A camera rides into its underwater housing on a sliding tray. This part is the fixed track for that tray. It must bring the camera to the same place every time, because push rods have to meet its keys.

Positions: x from the lens axis, y forwards from the joint of the two shells, z up from the front shell's inner floor. Two ribs, centred at x = ±32.5, offer rear faces at y = 22 with M3 threads at z = 5. The floor ends at y = 4, where a rebate takes the rear shell's lip; behind it the track may overhang, but must stay clear of the rear shell's wall at y = −28.

The tray has a 60° dovetail tongue, 25.7 mm wide at its foot and about 4 mm deep, with a nose tapered to 19 mm. The tray's underside runs at z = 10, and its front face must stop at y = 34. A turning catch at its back drops to z = 3, between y = −15.7 and −23.1. Camera and lens weigh up to 2 kg. It is dry in there. 300 a year.

Repeatable position calls for a close slide with a hard stop, and hands on a rocking boat call for an easy entry. The guide is milled from 6061 aluminium and hard anodised, so the slide wears slowly.

The bar is 37 mm wide, 10 mm high and 66 mm long. Its dovetail groove is 26 mm wide at the floor. At the rear the mouth opens to 30 mm, so the 19 mm nose can arrive several millimetres to one side. A block 3 mm high at y = 34 stops the tray. The catch drops into a pocket that leaves it 0.2 mm at the back, so the tray is held both ways.

Ears 5 mm thick reach out to the ribs. Their screws point forwards, so a driver reaches them through the open back of the shell, and none enters the floor. An opening of 19 x 22 mm under the groove takes out metal that carries nothing.

CAD program (CadQuery, mm):

```python
"""Tray guide. x and y are the brief's; the shell's inner floor, z = 0 in the brief, is at z = 17 here."""

from math import radians, tan
import cadquery as cq

PIVOT_L = 8.1
GUIDE_Z, GUIDE_TOP, GUIDE_NOSE, DOVETAIL_Z, DOVETAIL_HALF = 17, 27, 40, 23, 13
EAR_X, EAR_Y, EAR_Z, EAR_T, EAR_W = 32.5, 22, 22, 5, 8  # the guide's ears are screwed to two ribs, under the camera
TRAY_Y = -15
TRAY_END = 34
TRAY_STOP = 3
GUIDE_END = -26
TRAY_LEAD = (3.5, 6)


def mirrored(corners):
    """Closes a half outline with its mirror image across x = 0."""
    return corners + [(-x, y) for x, y in corners[::-1]]


def panel(x0, y0, x1, y1, z, height):
    """A block over the rectangle between two corners, from z upwards."""
    return cq.Workplane("XY", origin=(x0, y0, z)).box(x1 - x0, y1 - y0, height, centered=False)


tip = EAR_X + EAR_W / 2
ear = [(18.5, GUIDE_END), (18.5, EAR_Y - EAR_T), (tip, EAR_Y - EAR_T), (tip, EAR_Y), (18.5, EAR_Y), (18.5, GUIDE_NOSE)]
guide = (
    cq.Workplane("XY", origin=(0, 0, GUIDE_Z))
    .polyline(mirrored(ear))
    .close()
    .extrude(GUIDE_TOP - GUIDE_Z)
)
guide = guide.edges("|Z").edges("<Y").fillet(2)
ear_roots = cq.selectors.BoxSelector((-19, EAR_Y - EAR_T - 1, GUIDE_Z), (19, EAR_Y + 1, GUIDE_TOP))
guide = guide.edges("|Z").edges(ear_roots).fillet(3.2)

narrow = DOVETAIL_HALF - (GUIDE_TOP + 0.2 - DOVETAIL_Z) / tan(radians(60))
dovetail = (
    cq.Workplane("XZ", origin=(0, GUIDE_NOSE, 0))
    .polyline(mirrored([(DOVETAIL_HALF, DOVETAIL_Z), (narrow, GUIDE_TOP + 0.2)]))
    .close()
    .extrude(100)
)
mouth = [(DOVETAIL_HALF + 2, GUIDE_END), (DOVETAIL_HALF + 2 - 2 * TRAY_LEAD[0], GUIDE_END + 2 * TRAY_LEAD[1])]
lead_in = (
    cq.Workplane("XY", origin=(0, 0, DOVETAIL_Z))
    .polyline(mirrored(mouth))
    .close()
    .extrude(GUIDE_TOP - DOVETAIL_Z)
)
pocket = panel(-10.5, TRAY_Y - PIVOT_L - 0.2, 10.5, TRAY_Y + 1, DOVETAIL_Z - 3.5, 3.5).edges("|Z").fillet(1.6)
window = (
    panel(-9.5, TRAY_Y + 5, 9.5, EAR_Y - 2 * EAR_T, GUIDE_Z, DOVETAIL_Z - GUIDE_Z)
    .edges("|Z")
    .fillet(3.2)
)
stop = panel(11.5, TRAY_END, 18.5, GUIDE_NOSE, GUIDE_TOP, TRAY_STOP)
screw_holes = (
    cq.Workplane("XZ", origin=(0, EAR_Y, 0))
    .pushPoints([(-EAR_X, EAR_Z), (EAR_X, EAR_Z)])
    .circle(3.4 / 2)
    .extrude(EAR_T)
)

result = guide.cut(dovetail).cut(lead_in).cut(pocket).cut(window).union(stop).cut(screw_holes)
```
